The rear wall of a pump robot's engine hood lets the cooler's hot air out and keeps hands and rubbish from the core behind it. From the centre plane and the deck's top, the roof's rear edge is 342 mm up and 424 mm out on each side, while the hood's sides end 72 mm further forward and 538 mm out, upright to 228 mm and then leaning in at 45 degrees to meet the roof. The air comes from a fan of 420 mm through a core 484 mm wide, the outlets together must be no smaller than the fan's disc, no opening may admit a 12.5 mm ball, and 40 walls a year stand in sun, rain and spray.

The wall has to join a narrow roof edge to wider sides, so it is folded from one sheet: a flat middle 848 mm wide and 342 mm high, and two wings bent forward by 32 degrees. Seen from behind, the wings' top edges fall at 45 degrees and meet the hood's shoulders. A single sheet of 2 mm DC01 gives clean corners and is stiffened by its two bends. Bare DC01 would rust in rain and spray, so the wall is painted after welding, the slots' edges included.

The air leaves through 108 slots, six across and eighteen high, each 122 × 11 mm with round ends. At 1,316 mm² apiece they open 0.142 m², against 0.139 m² for the fan's disc. The 11 mm width stops the 12.5 mm ball.

Between the rows 6 mm of metal remains, and 10 mm between the columns, so the field keeps its shape after cutting. It spreads wider than the core, which gives the air room to fan out before it leaves. The laser cuts slots and outline together.

The part in build123d (millimetres):

```python
"""Hood tail, drawn where it lies on the machine: x runs aft, with the roof's rear edge at 684, and z up, with the deck's top at 770."""

import math
from build123d import *

SIDES = (-1, 1)  # left, right
AFT = (1, 0, 0)
CUT = Mode.SUBTRACT
DECK_Z = 770
SKIN_T, SKIN_R = 2, 2
SIDE_Y = 538
SIDE_END = 612
WAIST_Z = 998
TAIL_X = 684
TAIL_Z = 1112


def both(points):
    """Points of the left side, then their mirror images back along the right."""
    return [(x, -abs(y), z) for x, y, z in points] + [(x, abs(y), z) for x, y, z in reversed(points)]


def flat_face(points):
    return Face(Wire.make_polygon(points))


def folded(facets, t, radius, toward):
    """Sheet of thickness t bent from flat facets, each of which shares an edge with an earlier one.

    The metal lies on the side of the first facet that toward points to; radius is the inside radius, or one for each bend.
    A flange that ends within an edge gets its relief.
    """
    rings = [[Vector(p) for p in facet] for facet in facets]
    sides = lambda r: list(zip(r, r[1:] + r[:1]))
    normal = lambda r: sum((a.cross(b) for a, b in sides(r)), Vector()).normalized()
    if normal(rings[0]).dot(Vector(toward)) < 0:
        rings[0].reverse()
    bends = []
    for k, child in enumerate(rings[1:], 1):
        j, a, b = next((j, a, b) for j in range(k) for a, b in sides(rings[j]) if a in child and b in child)
        if (a, b) in sides(child):
            child.reverse()
        n0, n1 = normal(rings[j]), normal(child)
        convex = n1.cross(a - b).dot(n0) < 0
        r = (radius[k - 1] if isinstance(radius, tuple) else radius) + (0 if convex else t)
        bends.append((j, k, a, b, -r if convex else r, r * math.tan(math.radians(n0.get_angle(n1)) / 2)))
    faces, normals = [flat_face(r) for r in rings], [normal(r) for r in rings]
    for j, k, a, b, _, back in bends:
        for i, p, q in ((j, a, b), (k, b, a)):
            along, length = (q - p).normalized(), (q - p).length
            inward = normals[i].cross(along)
            strip = lambda u0, u1, v: flat_face([p + along * u + inward * w for u, w in ((u0, -0.01), (u1, -0.01), (u1, v), (u0, v))])
            beside = rings[i][rings[i].index(p) - 1], rings[i][(rings[i].index(q) + 1) % len(rings[i])]
            past = [10 * back if (v - p).dot(inward) > 0.01 else 0 for v in beside]
            reliefs = [strip(u, u + 1.5 * t, back + t) for u, e in zip((-1.5 * t, length), past) if not e]
            faces[i] = faces[i].cut(strip(-past[0], length + past[1], back), *reliefs).faces().sort_by(SortBy.AREA)[-1]
    solids = [Solid.extrude(f, n * t) for f, n in zip(faces, normals)]
    for j, k, a, b, offset, back in bends:
        along, spans = (b - a).normalized(), [(0, (b - a).length)]
        for i, way in ((j, 1), (k, -1)):
            inward = normals[i].cross(along) * way
            on = [(Vector(v) - a).dot(along) for v in faces[i].vertices() if abs((Vector(v) - a).dot(inward) - back) < 1e-4]
            spans.append((min(on), max(on)))
        p, q = (a + normals[j].cross(along) * back + along * u for u in (max(s[0] for s in spans), min(s[1] for s in spans)))
        cut_face = flat_face([p, q, q + normals[j] * t, p + normals[j] * t])
        solids.append(Solid.revolve(cut_face, normals[j].get_angle(normals[k]), Axis(p + normals[j] * offset, normals[j].cross(normals[k]))))
    return solids[0].fuse(*solids[1:], tol=1e-5)


def shoulder_y(z):
    return SIDE_Y - (z - WAIST_Z)


y = shoulder_y(TAIL_Z)
corner = [(TAIL_X, y, DECK_Z), (TAIL_X, y, TAIL_Z)]
with BuildPart() as part:
    add(folded([both(corner), *[[(x, s * y, z) for x, y, z in corner + [(SIDE_END, SIDE_Y, WAIST_Z), (SIDE_END, SIDE_Y, DECK_Z)]] for s in SIDES]], SKIN_T, SKIN_R, AFT))
    with BuildSketch(Plane.YZ.offset(TAIL_X)):  # the cooler's air leaves here
        with Locations((0, 940)):
            with GridLocations(132, 17, 6, 18):
                SlotOverall(122, 11)
    extrude(amount=SKIN_T, mode=CUT)

result = part.part
```
